In a press ram, the rod's ball pushes down on a punch that shears a steel disc when the press is overloaded. A block is needed between ball and punch. Heights are from the ball's middle.

- Ball: 59.9 mm across, with a flat 29 mm below its middle. It swings 4.6 degrees each way, 160 times a minute. Oil arrives through a 6 mm hole in the flat.
- Ram: bore 76 mm down to a ledge at 43 mm below, then bore 64 mm.
- Spring on the ledge: 72 mm outside, 65 inside, 28 high. It lifts the block while the disc is changed.
- Punch: flat top 42 mm across, 47.7 mm below. In an overload it sinks 8 mm, level with the disc's remaining rim, 44.6 to 63.7 mm across, which must then catch the block.
- A retainer begins 2 mm above the ball's middle.
- Force: 200 kN, about 280 kN when the disc shears.
- 60 presses a year, one each.

The punch top is the tightest spot: 280 kN on a 42 mm circle is 202 N/mm². The ball presses with 280 kN / 2600 mm² = 108 N/mm² and rubs as it swings. I turn the seat from 42CrMo4, harden it to 50 HRC, and grind the cup and the guiding diameter.

The cup has a radius of 30 mm and ends 3 mm below the ball's middle, so the ball drops in from above. A 16 mm well at its bottom collects the oil under the ball's flat.

The upper body, 75.9 mm across, fits the 76 mm bore and alone centres the seat. Its shoulder lies 15 mm below the ball's middle, on top of the spring.

The stem below is 63.6 mm across. It passes inside the spring and enters the 64 mm bore freely. It is also much wider than the punch, so after the 8 mm drop it lands on the disc's rim and goes no further.

CAD program (FreeCAD, mm):

```python
"""Ball seat."""

import math

import FreeCAD as App
import Part
from FreeCAD import Vector

RUN = 0.1
BALL_D = 60
BALL_UP = 155
SEAT_D = 76
OIL_WELL = (16, 37)
DISC_UP = 97
DISC_T = 2.28
DISC_D = 64
FUSE_LEDGE = 112
PUNCH_H = 8
SEAT_SPRING = (3.5, 72, 2, 46, 28)  # wire, outside, coils, free and fitted length: 43 N lift the seat of 1 kg


def outline(corners):
    """A line through corners (r, z) in the XZ plane."""
    return Part.makePolygon([Vector(r, 0, z) for r, z in corners])


def lathe(edges):
    """Revolves a closed profile about Z."""
    return Part.Face(Part.Wire(edges)).revolve(Vector(0, 0, 0), Vector(0, 0, 1), 360)


SEAT_FOOT, SEAT_SHOULDER, SEAT_STEM, SEAT_ROOT = DISC_UP + DISC_T + PUNCH_H - BALL_UP, FUSE_LEDGE + SEAT_SPRING[-1] - BALL_UP, DISC_D - 0.4, 0.6

r, stem, (well, point) = (SEAT_D - RUN) / 2, SEAT_STEM / 2, OIL_WELL

# The root fillet is an arc between the stem and the shoulder
lower = outline([(0, SEAT_FOOT), (stem - 1, SEAT_FOOT), (stem, SEAT_FOOT + 1), (stem, SEAT_SHOULDER - SEAT_ROOT)])
bend = SEAT_ROOT * (1 - math.sqrt(0.5))
root = Part.Arc(
    Vector(stem, 0, SEAT_SHOULDER - SEAT_ROOT),
    Vector(stem + bend, 0, SEAT_SHOULDER - bend),
    Vector(stem + SEAT_ROOT, 0, SEAT_SHOULDER),
).toShape()
upper = outline([(stem + SEAT_ROOT, SEAT_SHOULDER), (r - 1, SEAT_SHOULDER), (r, SEAT_SHOULDER + 1), (r, -3), (0, -3), (0, SEAT_FOOT)])

seat = lathe(lower.Edges + [root] + upper.Edges)
seat = seat.cut(Part.makeSphere(BALL_D / 2))
oil_well = outline([(0, -point), (well / 2, well / 2 / math.tan(math.radians(59)) - point), (well / 2, 0), (0, 0), (0, -point)])
seat = seat.cut(lathe(oil_well.Edges))

result = seat
Part.show(result)
```
